Datum: the front one of three M3 tapped holes in the underside of a microscope stage's base. y runs to the rear, x to the right, z up.
- Job: turn a knob's rotation into front-to-back travel, smoothly.
- Base: flat underside at z 0, holes at y 0, 14 and 28; its edge is at x 5.
- Pinion: steel, module 0.5, 21 teeth, 18 degree right-hand helix, pitch radius 5.52 mm. Its vertical axis is at x 28.5 and travels from y −9 to 42. Teeth reach from z 0.2 to −3.5.
- The axis position varies slightly from stage to stage, so the mesh must be adjustable.
- Up to 11 N along the direction of travel when the knob is forced at the end stop.
- 800 a year.

The teeth must sit 23 mm out from the holes, so the part is a flat plate with a toothed edge. I laser-cut the blank from 3 mm brass, which machines cleanly, then clamp it askew by 18 degrees and cut the teeth straight through. Nickel plating finishes it.

Over 3 mm of thickness the slant shifts the teeth by 0.97 mm, more than half of their 1.65 mm pitch. One tooth takes over before the last lets go.

The toothed edge is 61 mm long, so it runs about 5 mm past the pinion's axis at both ends of travel. Only the middle carries back over the screws; the ends narrow to 6.5 mm. The 3.4 mm holes give 0.2 mm of play each way round the M3 screws, which sets the mesh.

CAD program (CadQuery, mm):

```python
"""Y rack, left askew by the helix angle as it is clamped for cutting, so that its teeth run along z.

Before that tilt, x runs to the rear, y to the left and z up. The origin lies on the rack's underside,
23 mm to the right of the front screw hole and 24 mm behind it.
"""

from math import cos, pi, radians, tan
import cadquery as cq

M3_CLEAR = 3.4
MODULE = 0.5
PRESSURE_ANGLE = 20
HELIX = 18
FACE_MODULE = MODULE / cos(radians(HELIX))
TOOTH_PITCH = pi * FACE_MODULE
Y_TEETH = 21
Y_PITCH_R = FACE_MODULE * Y_TEETH / 2
DRIVE_X, DRIVE_Y = 75.5, 44
Y_RACK_T = 3
Y_RACK_W, Y_RACK_ENDS, Y_RACK_SCREWS, Y_RACK_SCREW_X = 28, (-38.5, 22.5), (20, 34, 48), 47
Y_RACK_EDGE, Y_RACK_EAR = 6, 5


def gap_numbers(ends):
    """The first and the last of a rack's tooth gaps; they run out through both ends."""
    return round(ends[0] / TOOTH_PITCH) - 1, round(ends[1] / TOOTH_PITCH) + 1


def rack_gaps(ends):
    """Tooth gaps along the pitch line y = 0, open toward -y."""
    mouth, floor = [MODULE * (pi / 4 + depth * tan(radians(PRESSURE_ANGLE))) for depth in (1, -1.25)]
    first, last = gap_numbers(ends)
    gap = [(-mouth, -MODULE), (mouth, -MODULE), (floor, 1.25 * MODULE), (-floor, 1.25 * MODULE), (-mouth, -MODULE)]
    gaps = cq.Sketch().push([(i * pi * MODULE, 0) for i in range(first, last + 1)]).polygon(gap)
    return cq.Workplane("XY").placeSketch(gaps).extrude(ends[1] - ends[0], both=True)


Y_RACK_HOLES = [(y - DRIVE_Y, DRIVE_X - Y_PITCH_R - Y_RACK_SCREW_X) for y in Y_RACK_SCREWS]


def y_rack_blank():
    """Origin at the pitch point."""
    start, end = Y_RACK_ENDS
    back, first, last = Y_RACK_W - MODULE, Y_RACK_HOLES[0][0] - Y_RACK_EAR, Y_RACK_HOLES[-1][0] + Y_RACK_EAR
    return (
        cq.Workplane("XY")
        .polyline([(start, -MODULE), (end, -MODULE), (end, Y_RACK_EDGE), (last, back), (first, back), (start, Y_RACK_EDGE)])
        .close()
        .extrude(Y_RACK_T)
        .edges("|Z and (not <Y)")
        .fillet(2)
        .faces(">Z")
        .workplane(origin=(0, 0, 0))
        .pushPoints(Y_RACK_HOLES)
        .hole(M3_CLEAR)
    )


result = y_rack_blank().rotate((0, 0, 0), (0, 1, 0), HELIX).cut(rack_gaps(Y_RACK_ENDS))
```
